A survey drone's battery bay needs a lift-off cover that completes the nose's outer surface. From the front edge of its seat, the seat rises 50 mm over 215 mm aft; the body is 132 mm wide at the front and 184 mm at the rear, and its top lies 17 mm above the seat in front and 27 mm behind. The opening between the foam rims is 110 mm wide. A 40 mm wide, 2 mm thick tongue, glued to the cover with its top 6 mm below the seat, hooks under the nose. At the rear, a latch case 14 x 43 x 9 mm lies level on the centreline, ending 1 mm ahead of the seat's rear edge, its middle 4 mm above that edge; its 5 x 8 mm knob comes up through the top and slides 6 mm. Suction in flight is about 10 N. The cover is opened at every battery change, outdoors from -10 to 50 °C; 200 are needed a year.

The cover must be light, follow a double-curved body and stay put under 10 N of suction. Moulded foam gives the outer shape directly and matches the shells around it.

The skin is about 4 mm thick. A solid nose, one 6 mm cross rib and a 5.6 mm rear wall stiffen it, so that it does not sag when pressed shut.

Two spigots reach 6 mm below the seat. At 109 mm wide they leave 0.5 mm on each side of the 110 mm opening and keep the cover from shifting sideways. The front spigot also gives the tongue its glue face at the right depth.

At the rear, foam is left 4 mm thick on each side of a 14 mm pocket for the latch case. The slot above is 7 x 16 mm: the knob's 8 mm, its 6 mm of travel and 1 mm at each end. Seams of 0.4 mm in front and 0.8 mm behind let the cover drop in without rubbing; at the rear, the cover and the fixed lid behind it each stand back 0.4 mm.

The part in build123d (millimetres):

```python
"""Battery hatch, drawn in place on the aircraft: y runs aft, z up, and the seat's front edge is at y = -400, z = 120."""

import math
from bisect import bisect
from functools import cache
from itertools import accumulate
from build123d import *

CUT, KEEP = Mode.SUBTRACT, Mode.INTERSECT
FAR = 1200
BODY_WALL = 4
FORMER_T = 6
BODY = [
    (-440, 14, 88, 102, 2.0, 2.0, 95),
    (-437, 28, 79, 110, 2.1, 2.2, 95),
    (-430, 42, 70, 118, 2.2, 2.6, 95),
    (-418, 55, 61, 127, 2.3, 3.0, 95),
    (-400, 66, 52, 137, 2.4, 3.3, 95),
    (-370, 76, 42, 151, 2.6, 3.6, 96),
    (-330, 83, 32, 165, 2.8, 4.0, 97),
    (-260, 89, 24, 183, 3.2, 4.3, 100),
    (-185, 92, 22, 197, 3.8, 4.5, 103),
    (-75, 93, 22, 212, 4.5, 4.5, 105),
    (20, 92, 22, 221, 4.5, 4.5, 105),
    (120, 89, 22, 217, 4.5, 4.5, 108),
    (210, 84, 30, 209, 4.5, 4.3, 116),
    (310, 77, 48, 209, 4.5, 4.0, 128),
    (400, 70, 68, 210, 4.5, 3.8, 140),
    (520, 61, 98, 212, 4.3, 3.5, 157),
    (620, 52, 125, 214, 4.0, 3.3, 170),
    (696, 44, 145, 215, 3.8, 3.2, 180),
]
HATCH_Y, HATCH_Z = -400, 120
POWER_LID = (-185, -76, 170)
HATCH_L = math.hypot(POWER_LID[0] - HATCH_Y, POWER_LID[2] - HATCH_Z)
HATCH_SLOPE = math.degrees(math.atan2(POWER_LID[2] - HATCH_Z, POWER_LID[0] - HATCH_Y))
SEAM, SPIGOT_H, HATCH_NOSE_Y, HATCH_RIB_Y = 0.4, 6, -352, -254
BOLT_TRAVEL = 6
BOLT_H = 5
CASE_W = 14
CASE_L = 44
CASE_H = 9
KNOB_W, KNOB_L, KNOB_H, KNOB_Y = 5, 8, 25, -9
BATTERY_BAY = [(-353, 50), (-10, 50), (-10, 176), (-77, 176), (-77, 230), (-383, 230), (-383, 80)], 55
HATCH = Pos(0, HATCH_Y, HATCH_Z) * Rot(HATCH_SLOPE, 0, 0)
HATCH_LATCH = Pos(0, POWER_LID[0], POWER_LID[2] + BOLT_H / 2 + 1.5)


def brick(x0, x1, y0, y1, z0, z1):
    return Solid.make_box(x1 - x0, y1 - y0, z1 - z0, Plane((x0, y0, z0)))


def slab(width, length, z0, z1, corner, x=0, y=0):
    with BuildPart() as part:
        with BuildSketch(Plane((x, y, z0))):
            RectangleRounded(width, length, corner)
        extrude(amount=z1 - z0)
    return part.solid()


def body_section(y, half, belly, back, upper, lower, mid):
    """Two superellipse arcs that meet at the widest line."""
    edges = []
    for high, power in ((back - mid, upper), (belly - mid, lower)):
        fine = []
        for k in range(401):
            across, up = math.cos(k * math.pi / 400), round(math.sin(k * math.pi / 400), 9)
            fine.append(Vector(half * math.copysign(abs(across) ** (2 / power), across), y, mid + high * up ** (2 / power)))
        run = [0, *accumulate((b - a).length for a, b in zip(fine, fine[1:]))]
        points = [fine[0]]
        for length in (run[-1] * k / 12 for k in range(1, 12)):
            i = bisect(run, length) - 1
            points.append(fine[i] + (fine[i + 1] - fine[i]) * ((length - run[i]) / (run[i + 1] - run[i])))
        ways = [Vector(0, 0, math.copysign(run[-1] / 12, way * high)) for way in (1, -1)]
        edges.append(Edge.make_spline([*points, fine[-1]], ways, parameters=list(range(13)), scale=False))
    return Wire(edges)


def faired(rows, count=34):
    """Stations at even steps, on curves that pass through the given ones and never overshoot them."""
    pairs = list(zip(rows, rows[1:]))
    steps = [math.hypot(b[0] - a[0], 2 * max(abs(v - u) for u, v in zip(a[1:4], b[1:4]))) ** 0.7 for a, b in pairs]
    rates = [[(v - u) / h for u, v in zip(a, b)] for (a, b), h in zip(pairs, steps)]
    inner = [[2 * p * q / (p + q) if p * q > 0 else 0 for p, q in zip(a, b)] for a, b in zip(rates, rates[1:])]
    slopes, starts, out = [rates[0], *inner, rates[-1]], [0, *accumulate(steps)], []
    for i in range(count):
        run = i * starts[-1] / (count - 1)
        k = min(bisect(starts, run), len(steps)) - 1
        t, h = (run - starts[k]) / steps[k], steps[k]
        out.append([(1 + 2 * t) * (1 - t) ** 2 * a + t * (1 - t) ** 2 * h * p + t * t * (3 - 2 * t) * b + t * t * (t - 1) * h * q
                    for a, b, p, q in zip(rows[k], rows[k + 1], slopes[k], slopes[k + 1])])
    return out


@cache
def body_skin():
    return Solid.make_loft([body_section(*row) for row in faired(BODY)])


@cache
def body_room():
    rows = []
    for before, row, after in zip(BODY[1:], BODY[2:], [*BODY[3:], BODY[-1]]):
        y, half, belly, back, *rest = row
        side, low, high = (BODY_WALL * math.hypot(1, (after[k] - before[k]) / (after[0] - before[0])) for k in (1, 2, 3))
        rows.append((y, half - side, belly + low, back - high, *rest))
    return Solid.make_loft([body_section(*row) for row in faired(rows, 28)])


NOTCH_X, NOTCH_TOP = 105, 240


def hatch_notch(gap=0):
    above_seat = HATCH * brick(-NOTCH_X, NOTCH_X, gap, 2 * HATCH_L, 0, 130)
    return above_seat.cut(brick(-FAR, FAR, POWER_LID[0] - gap, FAR, 0, FAR))


def hatch_spigots():
    """Two formers reach down between the shells' rims."""
    layer = HATCH * brick(-NOTCH_X, NOTCH_X, 0, HATCH_L, -SPIGOT_H, 1)
    return [layer & slab(2 * BATTERY_BAY[1] - 1, length, 0, NOTCH_TOP, 2, y=y) for y, length in ((HATCH_NOSE_Y - 11, 20), (HATCH_RIB_Y, FORMER_T - 1))]


def hatch_pockets():
    above_seat = HATCH * brick(-FAR, FAR, 0, FAR, -2, 130)
    bays = [above_seat & brick(-NOTCH_X, NOTCH_X, front, rear, 0, NOTCH_TOP)
            for front, rear in ((HATCH_NOSE_Y, HATCH_RIB_Y - FORMER_T / 2), (HATCH_RIB_Y + FORMER_T / 2, POWER_LID[0] - FORMER_T))]
    pad = HATCH_LATCH * brick(-CASE_W / 2 - 4, CASE_W / 2 + 4, -CASE_L - 4, 2, -30, 50)
    return [*((body_room() & bay).cut(pad) for bay in bays),
            HATCH_LATCH * brick(-CASE_W / 2, CASE_W / 2, -CASE_L, 2, -20, CASE_H / 2),
            HATCH_LATCH * slab(KNOB_W + 2, KNOB_L + 2 + BOLT_TRAVEL, 0, KNOB_H + 5, 2, y=KNOB_Y - BOLT_TRAVEL / 2)]


with BuildPart() as part:
    add(body_skin())
    add(hatch_notch(SEAM), mode=KEEP)
    add(hatch_spigots())
    for pocket in hatch_pockets():
        add(pocket, mode=CUT)

result = part.part
```
